Over each front steering shaft of a field robot stands a support for the steering motor, its angle sensor and a small junction box; one design must serve left and right, 40 a year. Taking the shaft's axis and the top of two side rails as zero, the rails run 90 to 110 mm to either side, with M5 threads at 100, 34 and 86 mm back; the motor's axis lies 52.5 mm back, its 20 mm boss and four M5 holes (22 mm each way) face down at 33 mm height, and the sensor looks down on the axis through a 12 mm nose, with two M4 screws 19 mm to each side. The junction box has two M4 screws 48 mm apart. The shaft ends 26.5 mm up. The gears, 78 and 33 mm across, mesh 6 mm up, press sideways with 1,070 N at stall, and need their backlash set. Post welds lie up to 17.5 mm back, a skin 17.5 mm in front and 110 mm to the outer side, and a battery tray 99.5 mm back.

A hat bent from one sheet spans both rails and leaves the gears free beneath. Its top is 33 mm above the rails, and the body runs from 24 to 96 mm back, clear of the welds and the tray. A tongue 56 mm wide reaches forward over the shaft to carry the sensor.

Stall load sets the thickness. 1,070 N acts 25.5 mm below the top sheet, which makes 27 N·m, half to each side. Across the motor's screw holes 61 mm of width is left, so 3 mm sheet sees about 149 MPa against some 190 yield. In 2 mm it would be 335 MPa.

The foot holes are slots that let the bridge slide 1 mm each way, to set the backlash. Holes for pressed-in M4 nuts for the junction box are on both sides, so one part fits left and right. 5052 takes the 4 mm bends; it is anodised.

The feet end 109 mm out, 1 mm short of the rails' outer edges. At 110 mm they would end just where the side skin lies, and the 0.25 mm of side play at the screws would be enough to press a foot against it. At 109 mm that play still leaves 0.75 mm for errors in the bends.

CAD program (OpenSCAD, mm):

```openscad
// Front bridge.
//
// The shaft's axis stands at x = y = 0, and +y points back; z = 0 lies 46.5 mm below the top of the rails.

$fn = 96;
eps = 0.01;

RAIL = 20;
BAY = 180;  // clear width between the two rails
SILL_Z = 480;  // height above the ground of the middle of the cross tube under the rails
LOW_Z = SILL_Z + RAIL;
DECK = LOW_Z + RAIL / 2;  // top of the low rails
CROWN_TOP = 463.5;
MODULE = 1.5;
GEAR_TEETH = 50;
PINION_TEETH = 20;
MESH = MODULE * (GEAR_TEETH + PINION_TEETH) / 2;
SHEET_T = 3;  // bridges, trays and mounting plates
SHEET_R = 4;
BRIDGE_TOP = 79.5;
BRIDGE_LEG = 84;
BRIDGE_Y = [24, 96];
BRIDGE_SCREW_Y = [34, 86];  // its feet stay clear of the posts' welds
TONGUE = [56, 14];
TONGUE_R = 4;
BRIDGE_SET = 1;  // the bridge slides so far each way, to set the backlash
FOOT_GAP = 1;  // the feet end so far short of the rails' outer edges, clear of the side skin
SENSOR_NOSE = 12;
SENSOR_EAR = 19;
JUNCTION_EAR = 24;
JUNCTION_X = 58;
JUNCTION_Y = 60;
WORM_HOLES = 22;
WORM_BOSS = 20;
CLEAR_M5 = 5.5;
CLINCH = 5.4;  // M4 self-clinching nut: across the shank
SIDES = [-1, 1];

R2 = RAIL / 2;
LEG_X = BAY / 2 + R2;
FOOT = DECK - CROWN_TOP;  // underside of the feet

function arc(centre, r, from, to, steps = $fn / 4) =
    [for (i = [0:steps])
        let (a = from + (to - from) * i / steps)
        centre + r * [cos(a), sin(a)]];

function reversed(points) = [for (i = [len(points) - 1:-1:0]) points[i]];

// Left half of the bent sheet's section, at a height d within the sheet.
function half_line(d) = concat(
    [[FOOT_GAP - LEG_X - R2, FOOT + d]],
    arc([-BRIDGE_LEG - SHEET_R, FOOT + SHEET_T + SHEET_R], SHEET_R + SHEET_T - d, -90, 0),
    arc([SHEET_T - BRIDGE_LEG + SHEET_R, BRIDGE_TOP - SHEET_T - SHEET_R], SHEET_R + d, 180, 90)
);

function bridge_line(d) =
    let (half = half_line(d))
    concat(half, [for (p = reversed(half)) [-p.x, p.y]]);

module folded() {
    polygon(concat(bridge_line(0), reversed(bridge_line(SHEET_T))));
}

// For the angle sensor.
module tongue() {
    difference() {
        translate([0, BRIDGE_Y[0]])
            offset(r = TONGUE_R)
                square([TONGUE[0] - 2 * TONGUE_R,
                        2 * (BRIDGE_Y[0] + TONGUE[1] - TONGUE_R)], center = true);
        circle(d = SENSOR_NOSE + 0.5);
    }
}

module top_holes() {
    translate([0, MESH]) {
        circle(d = WORM_BOSS + 0.5);
        for (i = SIDES, j = SIDES)
            translate([i * WORM_HOLES, j * WORM_HOLES])
                circle(d = CLEAR_M5);
    }

    // clinch nuts of the sensor
    for (s = SIDES)
        translate([s * SENSOR_EAR, 0])
            circle(d = CLINCH);

    // clinch nuts of the junction: a bridge fits left and right
    for (s = SIDES, t = SIDES)
        translate([s * JUNCTION_X, JUNCTION_Y + t * JUNCTION_EAR])
            circle(d = CLINCH);
}

module foot_slots() {
    for (s = SIDES, y = BRIDGE_SCREW_Y)
        translate([s * LEG_X, y])
            hull()
                for (t = SIDES)
                    translate([0, t * BRIDGE_SET])
                        circle(d = CLEAR_M5);
}

difference() {
    union() {
        translate([0, BRIDGE_Y[1], 0])
            rotate([90, 0, 0])
                linear_extrude(BRIDGE_Y[1] - BRIDGE_Y[0])
                    folded();
        translate([0, 0, BRIDGE_TOP - SHEET_T])
            linear_extrude(SHEET_T)
                tongue();
    }
    translate([0, 0, BRIDGE_TOP - SHEET_T - eps])
        linear_extrude(SHEET_T + 2 * eps)
            top_holes();
    translate([0, 0, FOOT - eps])
        linear_extrude(SHEET_T + 2 * eps)
            foot_slots();
}
```
